- The slow plunger of an overload trip: a coil draws it through oil toward an iron plug, where it strengthens the pull on an armature.
- Heights are measured from the inner floor of its tube.
- Tube: bore 7.2 mm, with a 0.8 mm radius round the floor. Oil escapes past the plunger, and a gap of 0.1 mm all round gives the delay wanted.
- Plug: flat face at 30 mm. The plunger must travel 7 mm and end against it.
- Yoke: surrounds the tube from 8 to 10 mm and must face the plunger throughout its travel.
- Return spring: 3.4 mm outside, 13.5 mm long at rest, solid at about 4.5 mm. It pushes from the plug with 0.25 N, rising to 0.4 N.
- The axis lies horizontal; silicone oil all round.
- 300,000 a year, three to a breaker.

The plunger must carry flux and slide at a controlled rate. C10C, a soft low-carbon steel, does the first. A plain cylinder of 7.0 mm in the 7.2 mm bore does the second, with 0.1 mm of oil all round.

Its length is what remains below the plug: 30 - 7 = 23 mm. After the full stroke its foot is at 7 mm, still 1 mm below the yoke, so flux enters it all the way.

The spring sits in a bore 3.7 mm wide and 6.5 mm deep. At the end of the stroke the whole spring is inside, still 2 mm from solid, and the plunger's face can meet the plug. Without the bore, the spring would hold the two apart.

A 0.9 mm chamfer clears the radius at the tube's floor, so the plunger seats flat. Cold heading forms the cylinder and extrudes the bore with little waste, which suits 300,000 a year.

CAD program (FreeCAD, mm):

```python
"""Dashpot core."""

import FreeCAD as App
import Part
from FreeCAD import Vector

PLAY = 0.1
HINGE = Vector(131, 46.5, 0)
HINGE_GAP = 2
TUBE_D = 8
TUBE_T = 0.4
TUBE_L = 34.5
TUBE_FLOOR = 0.8
CORE_SEAT = 16.5
CORE_STROKE = 7
CAP_T = 1.3
SPIGOT = 3.7
TUBE_TOP = HINGE.y + HINGE_GAP - CAP_T
CORE_Z = TUBE_TOP - TUBE_L + TUBE_FLOOR
CORE_SPRING = (0.2, 3.4, 20, 23.5, TUBE_TOP - SPIGOT - CORE_Z - CORE_SEAT)

length = CORE_SEAT + CORE_SPRING[4] - CORE_STROKE
core = Part.makeCylinder((TUBE_D - 2 * TUBE_T - 2 * PLAY) / 2, length)
core = core.makeChamfer(0.9, [e for e in core.Edges if e.BoundBox.ZMax < 0.01])
bore = Part.makeCylinder((CORE_SPRING[1] + 0.3) / 2, length - CORE_SEAT, Vector(0, 0, CORE_SEAT))

result = core.cut(bore)
Part.show(result)
```
